- A chamber cart needs a removable cover for the front half of its right side. A cold trap outside sends its vacuum bellows in through this opening.
- Opening: 300 mm from front corner post to middle post, and 595 mm from sill to a deck bearer 38 mm thick. The cover is flush; a rail lies 18 mm behind.
- Bellows: 55 mm in diameter, horizontal. Its axis crosses the outer face 233 mm behind the corner post and 352 mm above the sill, and runs outward and to the rear at 45°.
- The cover must come off while the bellows stays connected.
- It stands on two 6 mm pins, 7 mm long above 2 mm shoulders, ±100 mm from the middle and 11 mm in.
- A tool-operated latch (22 mm hole, 35 mm cam) grips behind the bearer. A recessed pull needs 86 × 29 mm.
- 25 a year.

A round hole for the bellows would trap the panel, so the passage must be open at one edge.

The panel is a pan of 1.5 mm DC01, 296 × 591 mm, with 18 mm flanges that rest on the rail behind. It is laser cut, folded and powder coated. The gap is 2 mm all round.

The notch is 90 mm high and 110 mm deep, and cuts through the rear flange. The bellows slants to the rear as it leaves the cart, so it slides out of the open side as the panel is drawn off. Cut at 45°, its 55 mm become 78 mm in the panel's plane, which leaves about 5 mm at the notch's closed end.

The notch sits low: 25 mm is free under the bellows and 9 mm above. Rising 7 mm off its pins, the panel still clears it.

The single latch is 24 mm below the bearer, so its cam overlaps by 11 mm.

The model, in build123d:

```python
"""Notched side panel. The notch lets it come off past the trap's bellows.

The outer face is z = 0, x points to the rear and y up. The origin is the middle of the lower edge, 2 mm above the sill and 150 mm behind the corner post.
"""

from build123d import *

TUBE = 38
SHEET, BEND_R, RELIEF, PAN, GAP = 1.5, 1.5, 0.3, 18, 2
DEPTH = 826
BASE_Z = 86
DECK_Z = 757
SILL_Z = BASE_Z + TUBE
CROSS_SPAN = DEPTH - 2 * TUBE
FLOOR_T = 2
FLOOR_Z = SILL_Z + FLOOR_T
PANEL_Z = SILL_Z + GAP
CART_PANEL_H = DECK_Z - TUBE - GAP - PANEL_Z
CART_PULL_UP = 496
SIDE_LATCH_UP = 569
TRAP_POST_W = 150
SIDE_W = (CROSS_SPAN - TRAP_POST_W) / 2 - 2 * GAP
PIN_IN = 11
SIDE_PIN = 100
PULL_CUT = (86, 29)
LATCH_D = 22
KF_WEB = 3.9
PUMP_H = 255
MOUNT_H = 25
VALVE_ARM = 65
PUMP_Z = FLOOR_Z + SHEET + MOUNT_H
FORE_Z = PUMP_Z + PUMP_H + KF_WEB + VALVE_ARM
RIGHT = (1, 0, 0)
BACK = (0, 1, 0)
UP = (0, 0, 1)
CUT = Mode.SUBTRACT


def at(origin, z=UP, x=None):
    """The place whose z axis points along z."""
    return Plane(origin, x_dir=x or (BACK if abs(z[0]) == 1 else RIGHT if z[0] == 0 else UP), z_dir=z).location


def rods(d, starts, way, length, mode=Mode.ADD):
    if starts:
        with Locations([at(start, way) for start in starts]):
            Cylinder(d / 2, length, align=(Align.CENTER, Align.CENTER, Align.MIN), mode=mode)


def drill(d, starts, way, depth):
    rods(d, starts, way, depth, CUT)


def disc(d, z0, z1, centres=((0, 0),), mode=Mode.ADD):
    rods(d, [(x, y, z0) for x, y in centres], UP, z1 - z0, mode)


def holes(d, z0, z1, centres=((0, 0),)):
    disc(d, z0, z1, centres, CUT)


def slab(wide, high, radius, z0, z1, centres=((0, 0),), mode=Mode.ADD):
    with BuildSketch(Plane.XY.offset(z0)) as plan:
        with Locations(*centres):
            if 2 * radius >= min(wide, high):
                SlotOverall(max(wide, high), min(wide, high), rotation=90 * (high > wide))
            else:
                RectangleRounded(wide, high, radius)
    extrude(plan.sketch, z1 - z0, dir=UP, mode=mode)


def outline(points, plane=Plane.XY):
    """A face through points (u, v), or (u, v, radius) where the corner is rounded."""
    with BuildSketch(plane) as face:
        Polygon(*[p[:2] for p in points], align=None)
        for p in points:
            if len(p) > 2:
                fillet(face.vertices().sort_by_distance((*p[:2], 0))[0], p[2])
    return face.sketch


def prism(points, start, end, plane=Plane.XY, mode=Mode.ADD):
    extrude(outline(points, plane.offset(start)), end - start, dir=plane.z_dir, mode=mode)


def rectangle(x0, x1, y0, y1):
    return [(x0, y0), (x1, y0), (x1, y1), (x0, y1)]


def pan(edge, depths, way=-1):
    """A sheet with its outer face on z = 0 and a flange folded along each side of the anticlockwise edge; open corners."""
    bend, points = BEND_R + SHEET, [Vector(p) for p in edge]
    ways = [(b - a).normalized() for a, b in zip(points, points[1:] + points[:1])]
    inner = [p + Vector(UP).cross(ways[k - 1] + ways[k]) * (bend / (1 + ways[k - 1].dot(ways[k]))) for k, p in enumerate(points)]
    prism([(p.X, p.Y) for p in inner], *sorted((0, way * SHEET)))
    for a, b, along, depth in zip(inner, inner[1:] + inner[:1], ways, depths):
        out = along.cross(Vector(UP))
        with BuildSketch(Plane(a + along * RELIEF, x_dir=out, z_dir=out.cross(Vector(0, 0, way)))) as section:
            with BuildLine():
                RadiusArc((0, 0), (bend, bend), -bend)
                Polyline((bend, bend), (bend, depth), (BEND_R, depth), (BEND_R, bend))
                RadiusArc((BEND_R, bend), (0, SHEET), BEND_R)
                Line((0, SHEET), (0, 0))
            make_face()
        extrude(section.sketch, (b - a).length - 2 * RELIEF, dir=along)


def service_panel(wide, high, pin, pulls, latches):
    pan(rectangle(-wide / 2, wide / 2, 0, high), [PAN] * 4)
    drill(7, [(x, 0, -PIN_IN) for x in (-pin, pin)], BACK, SHEET)
    slab(*PULL_CUT, 1, -SHEET, 0, pulls, CUT)
    holes(LATCH_D + 0.5, -SHEET, 0, latches)


with BuildPart() as panel:
    service_panel(SIDE_W, CART_PANEL_H, SIDE_PIN, [(0, CART_PULL_UP)], [(0, SIDE_LATCH_UP)])
    slab(220, 90, 20, -PAN, 0, [(SIDE_W / 2, FORE_Z - PANEL_Z - 8)], CUT)

result = panel.part
```
